- Floor of a motor housing on top of a drone's arm; it joins motor, speed controller and arm.
- Datum: the arm tube's axis under the motor's axis; x outward, z up.
- Tube: 40 mm outside, with a 4.2 mm hole on top at x = -45 to set the angle.
- Two clamping straps close round the tube from below, with their ears' upper faces at z = -0.5. M4 screws come up at x = -27 and 21, y = ±28.
- Speed controller: 70 x 40 mm. It sheds its heat through its underside and is held from above at those same four points.
- Housing shell above: 52 mm radius round the motor, 64 mm wide back to x = -92. Its M4 threads are at (32, ±34) and (-86, ±26).
- Leads rise from an 18 mm hole in the tube at x = -62.
- Load: 200 N up and 8 N m about the motor's axis.
- Rain and dust; 400 a year.

The controller's heat and the motor's thrust take the same way, down to the tube, so floor and saddle are one piece of 6061-T6. It is milled from the saddle's side, then the floor is faced to thickness. Inside corners are 5.5 mm for the cutter.

The floor is 2.5 mm thick and follows the shell's outline, with clearance holes for the shell's four screws. Under it a saddle 46 mm wide and 94 mm long fits the tube's upper half and leaves 3.5 mm over its crown. It ends 0.5 mm above the axis. The straps end 0.5 mm below, so their screws grip the tube before the faces meet.

Four bosses are tapped M4 right through. The strap's screw enters from below and the controller's from above, so four holes do the work of eight. A 4 mm dowel at x = -45 keys the base to the tube.

At x = -62 an 18 mm hole lets the leads up, through a thickened pad that closes down round the tube.

The part in FreeCAD (millimetres):

```python
"""Pod base."""

import math
import FreeCAD as App
import Part
from FreeCAD import Vector

SIDES = (-1, 1)
CLEAR = {3: 3.4, 4: 4.5, 5: 5.5, 6: 6.6}  # ISO 273 clearance holes
PRESS = 0.02  # a dowel's hole is this much under
PIN_D = 4
ARM_D = 40
POD_R = 52
POD_TAIL = 92
POD_W = 64
POD_FILLET = 6
FLOOR_Z = 21
POD_Z = 23.5
SADDLE_FROM, SADDLE_TO, SADDLE_W, SADDLE_GAP = -50, 44, 46, 0.5
DUCT_FROM, DUCT_W, DUCT_Z, DUCT_X, DUCT_D = -80, 26, 17, -62, 18  # the leads' way up from the tube
POD_PIN_X = -45
STRAP_XS = (-27, 21)
STRAP_BOLTS = 56
BOSS_D, TOOL_R = 10, 5.5  # screw bosses, and the inside corners that the cutter leaves
STRAP_SPOTS = [(x, s * STRAP_BOLTS / 2) for x in STRAP_XS for s in SIDES]
POD_SPOTS = [(x, s * y) for x, y in ((32, 34), (-86, 26)) for s in SIDES]


def line(a, b):
    return Part.LineSegment(a, b).toShape()


def corner_arc(centre, a, b):
    """The short arc from a to b."""
    middle = (a - centre) + (b - centre)
    middle.normalize()
    return Part.Arc(a, centre + middle * (a - centre).Length, b).toShape()


def symmetric_face(first, half, last):
    """A face from the edges on its +y side, in order, and the two edges that cross the x axis."""
    other = [e.mirror(Vector(0, 0, 0), Vector(0, 1, 0)) for e in reversed(half)]
    return Part.Face(Part.Wire([first] + half + [last] + other))


def pod_outline():
    r, y = POD_FILLET, POD_W / 2
    tail = Vector(-POD_TAIL, y - r, 0)
    tail_top = Vector(-POD_TAIL + r, y, 0)
    # the inside fillet touches the tail's side and the round
    centre = Vector(-math.sqrt((POD_R + r) ** 2 - (y + r) ** 2), y + r, 0)
    neck = Vector(centre.x, y, 0)
    on_round = centre * (POD_R / (POD_R + r))
    half = [
        corner_arc(Vector(-POD_TAIL + r, y - r, 0), tail, tail_top),
        line(tail_top, neck),
        corner_arc(centre, neck, on_round),
    ]
    back = line(Vector(tail.x, -tail.y, 0), tail)
    front = Part.Arc(on_round, Vector(POD_R, 0, 0), Vector(on_round.x, -on_round.y, 0)).toShape()
    return symmetric_face(back, half, front)


def saddle_outline(duct):
    """The saddle with its four screw bosses, and with the duct behind it if asked."""
    side, boss_y, boss_r = SADDLE_W / 2, STRAP_BOLTS / 2, BOSS_D / 2
    half = []
    start = last = Vector(SADDLE_FROM, side, 0)
    if duct:
        y = DUCT_W / 2
        start = Vector(DUCT_FROM, y, 0)
        a = Vector(SADDLE_FROM - TOOL_R, y, 0)
        b = Vector(SADDLE_FROM, y + TOOL_R, 0)
        half += [
            line(start, a),
            corner_arc(Vector(SADDLE_FROM - TOOL_R, y + TOOL_R, 0), a, b),
            line(b, last),
        ]

    # the inside corners run from the saddle's side straight into the bosses' round ends
    dy = side + TOOL_R - boss_y
    dx = math.sqrt((boss_r + TOOL_R) ** 2 - dy ** 2)
    k = boss_r / (boss_r + TOOL_R)
    for x in STRAP_XS:
        a = Vector(x - dx, side, 0)
        b = Vector(x - dx * k, boss_y + dy * k, 0)
        c = Vector(x + dx * k, boss_y + dy * k, 0)
        d = Vector(x + dx, side, 0)
        half += [
            line(last, a),
            corner_arc(Vector(x - dx, side + TOOL_R, 0), a, b),
            Part.Arc(b, Vector(x, boss_y + boss_r, 0), c).toShape(),
            corner_arc(Vector(x + dx, side + TOOL_R, 0), c, d),
        ]
        last = d
    end = Vector(SADDLE_TO, side, 0)
    half.append(line(last, end))
    back, front = [line(Vector(p.x, -p.y, 0), p) for p in (start, end)]
    return symmetric_face(back, half, front)


def plate(face, z, top):
    return face.translated(Vector(0, 0, z)).extrude(Vector(0, 0, top - z))


base = plate(pod_outline(), FLOOR_Z, POD_Z)
for duct, z in ((True, DUCT_Z), (False, SADDLE_GAP)):
    base = base.fuse(plate(saddle_outline(duct), z, FLOOR_Z))
base = base.removeSplitter()

base = base.cut(Part.makeCylinder(ARM_D / 2, 200, Vector(100, 0, 0), Vector(-1, 0, 0)))
for d, spots in ((4, STRAP_SPOTS), (CLEAR[4], POD_SPOTS), (DUCT_D, [(DUCT_X, 0)]), (PIN_D - PRESS, [(POD_PIN_X, 0)])):
    for x, y in spots:
        base = base.cut(Part.makeCylinder(d / 2, POD_Z + 2, Vector(x, y, -1)))

result = base
Part.show(result)
```
